Design the vacuum nozzle over a cleaning robot's two floor rollers. x is left of centre, y behind the bumper's front, z above the floor.

- Rollers, x -149 to 178: sweeping, 48 diameter, axis y 155, z 24; scrubbing, 30 diameter, y 195, z 15. Both pull out to the left.
- Deck above: underside z 97, M3 threads at x -52 and 120, y 147 and 191.
- Litter tray in front: x -85 to 180, ends at y 126, top z 92, open toward you.
- Bearing block at the right end: x -167 to -151, y 142 to 208, z 4 to 44.
- Idler plate at the left end: inner face x 182, y 127 to 214, z 4 to 76. It comes off to free the rollers.
- Rubber lips reach the floor in front: the tray's own, and one glued to your front face, x -168 to -88, from z 28 down.
- Suction duct on top: an upturned cup, 38 wide, y 138 to 238, rim at z 57.
- Water pipe, 6 diameter, along y 205 at z 44, turning up at x 152.

Air, 15 L/s, must come from the sweeping roller only. Grit, water, detergent. 3,000 a year.

This is a box open below, with many details on one wall, so it is injection moulded. Glass-filled nylon keeps it stiff beside the rollers at a 2.5 mm wall. Everything draws along z, with one degree of draft on the main walls.

The ceiling's inside is at z 54.5, 6.5 above the sweeping roller. Four hollow posts rise to the deck and take its screws. The front is open toward the tray below z 53, and this mouth runs on through the left end so that the rollers can leave. Above it a wall climbs to z 93.5 to shut the back of the tray. It runs out to x 181, as at 178 it would miss the tray's left side. It stands 1.2 to 1.7 mm behind the tray's edge, which bare would leave about 420 mm² open along the top alone. So a 2 mm strip of soft closed-cell foam is glued to its front, along the top and down both ends, where the tray's edge meets it. The foam has a slick film on its face, since the tray slides along it on its way out to the left. A notch at the right end is filled by the bearing block.

A partition comes down between the rollers to z 24, with about 1 mm to each, to keep the air on the sweeping side. If it ended just inside the rollers' ends, 6 mm short of the idler plate and 3 mm short of the bearing block, then with the slit along the scrubbing roller about 600 mm² would stay open, against 960 mm² in the duct's opening. So it runs on to about 1 mm from both, and joins the end wall above the block. A 1 mm EPDM lip, glued to its rear face from z 44 and hanging to z 20, reaches the block and the idler plate and lies on the scrubbing roller. The roller bends it by about 2 mm, so the suction doesn't lift it off. Some air still comes from the scrubbing side: below the lip the rollers' ends need their running room, 4 mm at the left and 2 mm at the right, 20 mm high, and with 1 x 9 mm above the lip at the idler plate that leaves about 130 mm². The 30 x 32 mm opening into the duct lies over the sweeping roller; 15 L/s passes it at about 16 m/s. A tongue runs on behind as the duct's floor. Two ribs end in half-round saddles for the water pipe.

The part in CadQuery (millimetres):

```python
"""Brush hood. The vacuum nozzle: tray, lips, bearing block, idler plate and the partition down to the second roller close it round the sweeping roller, but for the running room at the rollers' ends."""

import math
import cadquery as cq

FAR = 700  # reaches past the whole robot
DRAFT = 1
COVE = 0.5
ROOT = 0.8
SHUT_OFF = 4
CLEAR = {3: 3.4, 4: 4.5, 5: 5.5, 6: 6.6}  # ISO 273 clearance holes; tapped holes stand at the thread's size
TRAY_X = (-85, 180.5)
TRAY_Z = (13, 92.5)
ROLLER_X, CHEEK_X, DECK_Z = (-149, 178), (-170, 182), (97, 100)
BLOCK_AT = (-175, 24)
BLOCK_SIZE = (66, 40)
HOOD_WALL, HOOD_EDGE_Z, HOOD_Z, HOOD_X, HOOD_Y_RANGE, HOOD_POSTS = 2.5, 12, 57, (-153, 181), (127, 214), [(x, y) for x in (-52, 120) for y in (147, 191)]
MOUTH_Z, PARTITION_Y, PARTITION_Z = 53, 181, 24
DRIP = (152, 205, 44)
DRIP_D = 6


def tan(degrees):
    return math.tan(math.radians(degrees))


def outline(z, sides, radius=0, grow=0):
    """A rectangle (x0, x1, y0, y1) at height z, grown outward."""
    x0, x1, y0, y1 = sides
    sketch = cq.Sketch().rect(x1 - x0 + 2 * grow, y1 - y0 + 2 * grow)
    if radius:
        sketch = sketch.vertices().fillet(radius + grow)
    return sketch.moved(cq.Location(((x0 + x1) / 2, (y0 + y1) / 2, z)))


def prism(z, sides, depth, draft, radius=0, grow=0):
    """A rectangle drawn out from height z; it narrows by the draft."""
    start = outline(z, sides, radius, grow)
    end = outline(z + depth, sides, radius, grow - abs(depth) * tan(draft))
    return cq.Workplane("XY").placeSketch(start, end).loft(ruled=True)


def holes_z(points, d):
    return cq.Workplane("XY").pushPoints(points).circle(d / 2).extrude(FAR)


def hood_form(inset):
    form = prism(HOOD_Z - inset, (*HOOD_X, *HOOD_Y_RANGE), HOOD_EDGE_Z - HOOD_Z, -DRAFT, 4, -inset)
    height = DECK_Z[0] - HOOD_Z + 1
    r = 14.5 / 2 - inset
    for x, y in HOOD_POSTS:
        form = form.union(cq.Workplane(obj=cq.Solid.makeCone(r + height * tan(DRAFT), r, height, cq.Vector(x, y, HOOD_Z - 1 - inset))))
    return form


def hood_reliefs():
    """The mouth toward the litter tray, which runs on through the left end for the rollers; and the notch that the bearing block fills."""
    (y, z), (w, h) = BLOCK_AT, BLOCK_SIZE
    return [prism(0, (TRAY_X[0] - 2.5, HOOD_X[1] + 30, 100, HOOD_Y_RANGE[1] - 2.2), MOUTH_Z, SHUT_OFF, grow=0.6),
            prism(0, (CHEEK_X[0], ROLLER_X[0] + 3, -y - w / 2 - 1.2, -y + w / 2 + 1.2), z + h / 2 + 0.5, SHUT_OFF, grow=2.3)]


def under_duct():
    """The room under the duct's floor, and the rib that backs it."""
    return prism(HOOD_Z - HOOD_WALL, (-19, 19, HOOD_Y_RANGE[1] - 2, FAR), HOOD_WALL - HOOD_Z, -SHUT_OFF)


front, rear = HOOD_Y_RANGE

# Shell with hollow posts, rounded at the posts' feet and round the ceiling
hood = hood_form(0).cut(hood_form(HOOD_WALL))
hood = (
    hood.edges()
    .filter(lambda e: abs(e.Center().z - (HOOD_Z if e.IsClosed() else HOOD_Z - HOOD_WALL)) < 0.01)
    .fillet(HOOD_WALL * COVE)
)
for relief in hood_reliefs():
    hood = hood.cut(relief)

hood = hood.union(prism(HOOD_Z - 1, (TRAY_X[0] - 2, HOOD_X[1] - 3, front, front + HOOD_WALL + 0.3), TRAY_Z[1] + 2 - HOOD_Z, 0.6))  # shuts the back of the tray, by a strip of foam on its front
hood = (
    hood.edges(cq.selectors.NearestToPointSelector(((TRAY_X[0] + HOOD_X[1] - 5) / 2, front + HOOD_WALL + 0.3, HOOD_Z)))
    .fillet(HOOD_WALL * COVE)
)

hood = hood.union(cq.Workplane("XY").box(38, 238 - (rear - 1), HOOD_WALL, centered=False).translate((-19, rear - 1, HOOD_Z - HOOD_WALL)))  # floor of the duct
hood = hood.union(
    prism(HOOD_Z - HOOD_WALL, (-30, 30, rear - 1.5, rear + 1.5), HOOD_EDGE_Z - HOOD_Z + HOOD_WALL, 0.6).intersect(under_duct())
)
hood = hood.union(prism(HOOD_Z - 2, (ROLLER_X[0] + 1, ROLLER_X[1] - 2, PARTITION_Y - 1.1, PARTITION_Y + 1.1), PARTITION_Z - HOOD_Z + 2, 0.6))
hood = (
    hood.edges(cq.selectors.BoxSelector(
        (ROLLER_X[0] + 0.5, PARTITION_Y - 1.5, HOOD_Z - HOOD_WALL - 0.1),
        (ROLLER_X[1] - 1.5, PARTITION_Y + 1.5, HOOD_Z - HOOD_WALL + 0.1),
    ))
    .fillet(ROOT)
)

# Partition and tray wall run on to the ends, a little thinner there; the partition clears the bearing block, and a rubber lip on its rear face lies on the second roller
hood = hood.union(
    prism(HOOD_Z - 2, (HOOD_X[0] + 1, HOOD_X[1], PARTITION_Y - 1, PARTITION_Y + 1), PARTITION_Z - HOOD_Z + 2, 0.6)
    .cut(prism(0, (CHEEK_X[0], ROLLER_X[0] - 1, PARTITION_Y - 5, PARTITION_Y + 5), BLOCK_AT[1] + BLOCK_SIZE[1] / 2 + 0.5, 0.6))
)
hood = hood.union(prism(MOUTH_Z, (HOOD_X[1] - 9, HOOD_X[1], front + 0.1, front + HOOD_WALL - 0.1), TRAY_Z[1] + 1 - MOUTH_Z, 0.6))
for x in (-110, 20):
    hood = hood.union(prism(HOOD_Z - 2, (x - 1.2, x + 1.2, DRIP[1] - 5.5, DRIP[1] + 5.5), DRIP[2] - HOOD_Z + 2, DRAFT))

hood = (
    hood.cut(cq.Workplane("YZ", origin=(-120, *DRIP[1:])).circle((DRIP_D + 0.1) / 2).extrude(150))
    .cut(cq.Workplane("XY").box(30, 32, 10).edges("|Z").fillet(4).translate((0, 158, 55)))
    .cut(holes_z([DRIP[:2]], DRIP_D + 0.1))
    .cut(holes_z(HOOD_POSTS, CLEAR[3]))
)

result = hood
```
